The deck closes a cutting plotter's base; 20,000 a year. Origin: machine's middle, z from the table, mirrored in x.

- Outline 611 x 505, R50, z 45 to 80. Tub rim inside it: 604 x 498, to z 47.5, open at the front over x ±159.5.
- Screws from below, through seats at z 63: (270, 210), (225, -225), (180, -110), (180, 60).
- Steel pans at z 67.2, 13 apart in the middle, take the tool's 49 N.
- Moving legs: x 243.5 to 245.5, y -161 to 211, a flat cable outside the left one.
- Flush side strips, 3 thick, from x 249; 6 mm bosses to z 68.5 at x 277, y 0, ±170. Touch board under the right one: x 263 to 291, y -150 to -25.
- Removable bed: x ±154.5, y -214 to 93, underside z 78.1. Its lip fills the front; shelf to y -202, underside z 75.6. Notches 8 x 6 at x 0, front and rear.
- Clips at y -221, z 70.8 to 76.8, screws at x 171, 197. Their thumb ribs, x 185 to 187 and 6 long in y, rise through the deck to z 81 and slide 5 outward and 1.5 inward.
- Bed socket: x 107, z 58.6.

The deck has to locate the bed and pass 49 N to the pans without carrying it as a beam. It is one ABS moulding with a 3 mm wall and 0.6 degrees of draft.

Ribs 1.8 mm thick, on a 60 mm grid, run from the floor under the bed down to z 67.2, so the force goes straight into the steel. A cross-shaped post, 12 mm across, drops into the 13 mm gap between the pans. It has 0.6 mm of play on each side in x and does not locate the deck in y; the tub's rim, inside the deck's 605 x 499 wall, does both within 0.5 mm. The post also takes the sprue.

Two keys 7.9 mm wide stand in the bed's 8 mm notches, which leaves 0.1 mm of side play. The front key's nose is also the stop that the clips draw the bed against.

The leg slots are 6.5 mm wide: 1 mm clear inside the leg, and 3.5 mm outside it for the flat cable. Wells take the strips' bosses, so their screws come from below and no head shows on top.

The part in CadQuery (millimetres):

```python
"""Deck."""

import math
import cadquery as cq

WIDTH = 611
DEPTH = 505
CORNER = 50
DECK_Z = 80
BAND_Z = 45
PLINTH_IN = 12
WALL, RIB, DRAFT, SHUT_OFF = 3, 1.6, 0.6, 3  # of the large shells; least draft, and that of windows where the mould's halves meet, in degrees
RIM_T = 2.5
SEAM_X, SLOT_W, SLOT_Y, STRIP_T = 249, 6.5, (-183, 241), 3
BED_X = 154.5
BED_Y = (-214, 93)
BED_GAP = 0.8
PANEL_T = 1.6
SKIN_T = 0.1
FILM_T = 0.2
PANEL_Z = DECK_Z - PANEL_T - SKIN_T - FILM_T
LIP_WALL, LIP_SHELF = 2.5, 12  # the shelf carries the electrode panel
LIP_Z, SHELF_Z = BAND_Z + RIM_T, PANEL_Z - LIP_WALL
LOCATOR_W, LOCATOR_L, LOCATOR_PLAY = 8, 6, 0.1  # two keys of the deck in notches of the bed
CLIP_Y = -221
CLIP_WINDOW = (182, 193)
CLIP_Z = (70.8, 76.8)
CLIP_W = 12
CLIP_BOSS_X = (171, 197)
CLIP_SEAT_X = 218
BOLT_Y = 3
CLIP_SAG = 0.1
BED_SOCKET_X = 107
BED_SOCKET_Z = 58.6
SOCKET_EAR = 8.5
PILOT = 2.4
CLEAR3 = 3.4
BOSS_D = 6
DECK_SCREWS = [(s * x, y) for s in (-1, 1) for x, y in ((270, 210), (225, -225), (180, -110), (180, 60))]
DECK_SCREW_Z = 63
STRIP_SCREW_X, STRIP_SCREW_Y, STRIP_BOSS_Z = 277, (-170, 0, 170), 68.5
KEYS_X = (263, 291)
KEYS_Y = (-150, -25)
PAN_T = 1.2
MEMBER_Z = (14, 66)


def rect(x0, x1, y0, y1):
    return [(x0, y0), (x1, y0), (x1, y1), (x0, y1)]


def around(x, y, wide, high):
    return rect(x - wide / 2, x + wide / 2, y - high / 2, y + high / 2)


def both_sides(half):
    """The right half of an outline, and its mirror image."""
    return half + [(-x, y) for x, y in reversed(half)]


def prism(start, end, *outlines, draft=0):
    """Outlines at height start, each extruded to end; with draft they narrow on the way."""
    return cq.Workplane("XY").newObject(
        [
            cq.Workplane("XY", origin=(0, 0, start)).polyline(o).close().extrude(end - start, taper=draft).val()
            for o in outlines
        ]
    )


def pins(start, end, d, spots, draft):
    """Round pins of diameter d at start that narrow toward end."""
    length, way = abs(end - start), cq.Vector(0, 0, end - start)
    tip = d / 2 - length * math.tan(math.radians(draft))
    return cq.Workplane("XY").newObject(
        [cq.Solid.makeCone(d / 2, tip, length, cq.Vector(x, y, start), way) for x, y in spots]
    )


def pilot(start, end, spots):
    """Cored holes for tapping screws."""
    return pins(start, end, PILOT, spots, DRAFT)


SIDES = (-1, 1)
STRIP_SCREWS = [(s * STRIP_SCREW_X, y) for s in SIDES for y in STRIP_SCREW_Y]


def deck_form(inset):
    """The deck as one solid: sunk at the sides for the strips, in the middle for the bed and at the front for its lip."""
    x, front = BED_X + BED_GAP + inset, -DEPTH / 2 - 5
    plan = cq.Sketch().rect(WIDTH - 2 * inset, DEPTH - 2 * inset).vertices().fillet(CORNER - inset)
    body = (
        cq.Workplane("XY", origin=(0, 0, BAND_Z))
        .placeSketch(plan)
        .extrude(DECK_Z - inset - BAND_Z, taper=DRAFT)
    )
    if not inset:
        body = body.faces(">Z").edges().fillet(1)
    return (
        body.cut(prism(DECK_Z - STRIP_T - inset, DECK_Z, *[rect(s * (SEAM_X - inset), s * WIDTH, -DEPTH, DEPTH) for s in SIDES]))
        .cut(prism(PANEL_Z - inset, DECK_Z, rect(-x, x, front, BED_Y[1] + BED_GAP + inset)))
        .cut(prism(SHELF_Z - inset, DECK_Z, rect(-x, x, front, BED_Y[0] + LIP_SHELF + BED_GAP + inset)))
        .cut(prism(SHELF_Z - inset, LIP_Z - inset, rect(-x, x, front, BED_Y[0] + 0.5 + inset), draft=DRAFT))
    )


def room():  # inside radii are half the wall
    """The room inside the shell, with the edges rounded that become the shell's inside corners."""
    form = deck_form(WALL)

    def outer_corner(edge):
        c = edge.Center()
        if c.z > DECK_Z - WALL - 0.1:  # around the top
            return True
        if abs(c.x) > SEAM_X - WALL + 0.1:  # around the sunk sides
            return c.z > DECK_Z - STRIP_T - WALL - 0.1
        return abs(c.y) > DEPTH / 2 - WALL - 1 and c.z > BAND_Z + 0.1  # upright, at the front and back

    # front edges of the bed's floor and of the shelf
    steps = cq.selectors.NearestToPointSelector(
        (0, BED_Y[0] + LIP_SHELF + BED_GAP + WALL, PANEL_Z - WALL)
    ) + cq.selectors.NearestToPointSelector((0, BED_Y[0] + 0.5 + WALL, SHELF_Z - WALL))
    corners = form.edges().filter(outer_corner).vals() + form.edges(steps).vals()
    return form.newObject(corners).fillet(WALL / 2)


def deck_wells(inset):
    """Wells from above for the strips' bosses."""
    return pins(DECK_Z - STRIP_T, STRIP_BOSS_Z - RIM_T + inset, 12.4 - 2 * inset, STRIP_SCREWS, 1)


def locator(edge, gap):
    """A key with a tapered nose, for the notch in an edge of the bed; the nose stays so far from the notch's end."""
    half, nose = (LOCATOR_W - LOCATOR_PLAY) / 2, edge - LOCATOR_L + gap
    return both_sides([(half - 1.2, nose), (half, nose + 2.5), (half, edge + BED_GAP + 1)])


under, pan = DECK_Z - WALL, MEMBER_Z[1] + PAN_T
clips = [(s * x, CLIP_Y) for s in SIDES for x in CLIP_BOSS_X]
outer_screws = [p for p in DECK_SCREWS if abs(p[0]) > SEAM_X]
inner_screws = [p for p in DECK_SCREWS if abs(p[0]) < SEAM_X]

deck = deck_form(0).cut(room())
deck = deck.edges(cq.selectors.NearestToPointSelector((0, BED_Y[0], LIP_Z))).fillet(1)  # behind the bed's lip
deck = deck.cut(prism(BAND_Z, LIP_Z, rect(-BED_X - BED_GAP, BED_X + BED_GAP, -DEPTH / 2, -DEPTH / 2 + PLINTH_IN - 1)))

deck = (
    deck.union(prism(SHELF_Z, PANEL_Z, locator(BED_Y[0] + LIP_SHELF, 0)))  # the clips wedge the bed against its nose
    .union(prism(PANEL_Z, PANEL_Z + PANEL_T - 0.1, locator(BED_Y[1], BED_GAP)))  # lies under the bed's skin
    .union(prism(under, pan, *[around(x, 7, RIB + 0.2, 384) for x in (-150, -90, -30, 30, 90, 150)], draft=DRAFT))  # ribs onto the pan
    .union(prism(under, pan, *[around(0, y, 316, RIB + 0.2) for y in range(-180, 181, 60)], draft=DRAFT))
    .union(prism(under, under - 6, *[around(s * (SEAM_X - 11), 20, RIB, 440) for s in SIDES], draft=1))
    .union(prism(under, BAND_Z, around(0, 0, 12, 3.2), around(0, 0, 3.2, 12), draft=DRAFT))  # drops between the pans with play, and takes the sprue
)

deck = (
    deck.union(pins(under - 1, DECK_SCREW_Z, BOSS_D + 0.5, outer_screws, 1))
    .union(pins(under, DECK_SCREW_Z, BOSS_D + 0.5, inner_screws, 1))
    .cut(pilot(DECK_SCREW_Z, under, inner_screws))
    .cut(pilot(DECK_SCREW_Z, under - STRIP_T, outer_screws))
    .union(deck_wells(0))
    .cut(deck_wells(RIM_T))
    .cut(cq.Workplane("XY", origin=(0, 0, BAND_Z)).pushPoints(STRIP_SCREWS).circle(CLEAR3 / 2).extrude(DECK_Z - BAND_Z))
)

for s in SIDES:
    deck = deck.cut(prism(under - STRIP_T, DECK_Z, rect(s * (SEAM_X - SLOT_W), s * SEAM_X, *SLOT_Y)))
    window = prism(under, DECK_Z, rect(s * CLIP_WINDOW[0], s * CLIP_WINDOW[1], CLIP_Y - 3.5, CLIP_Y + 3.5))
    deck = deck.cut(window.edges("|Z").fillet(0.5))
    guides = [
        rect(s * (BED_X + 7), s * (CLIP_SEAT_X + 2), CLIP_Y + k * (CLIP_W / 2 + play), CLIP_Y + k * (CLIP_W / 2 + play + 1.8))
        for k, play in zip(SIDES, (0.02, 0.35))
    ]  # the wedge leans the clip on the front one
    seat = rect(s * CLIP_SEAT_X, s * (CLIP_SEAT_X + 2), CLIP_Y - 7, CLIP_Y + 7)
    deck = deck.union(prism(under, CLIP_Z[0], *guides, seat, draft=DRAFT))

deck = deck.union(pins(under, CLIP_Z[0] - CLIP_SAG, BOSS_D - 0.4, clips, DRAFT))
deck = deck.cut(pilot(CLIP_Z[0] - CLIP_SAG, under, clips))

# ways through the walls of the lip's pocket for the clips' bolts and the bed socket
bolts = [rect(s * (BED_X - 6.6), s * (BED_X + 7.4), CLIP_Y - CLIP_W / 2 - 2.2, CLIP_Y + BOLT_Y + 2.8) for s in SIDES]
deck = deck.cut(prism(BAND_Z, CLIP_Z[1] + 0.2, *bolts, draft=SHUT_OFF))
deck = deck.cut(prism(BAND_Z, BED_SOCKET_Z + 5, around(BED_SOCKET_X, BED_Y[0] + 1, 2 * SOCKET_EAR + 11, 11.6), draft=SHUT_OFF))

keys = prism(under - STRIP_T, under, rect(KEYS_X[0] - 2, KEYS_X[1] + 2, KEYS_Y[0] - 2, KEYS_Y[1] + 2))
deck = deck.cut(keys.edges("|Z").fillet(2))  # for the key board

result = deck
```
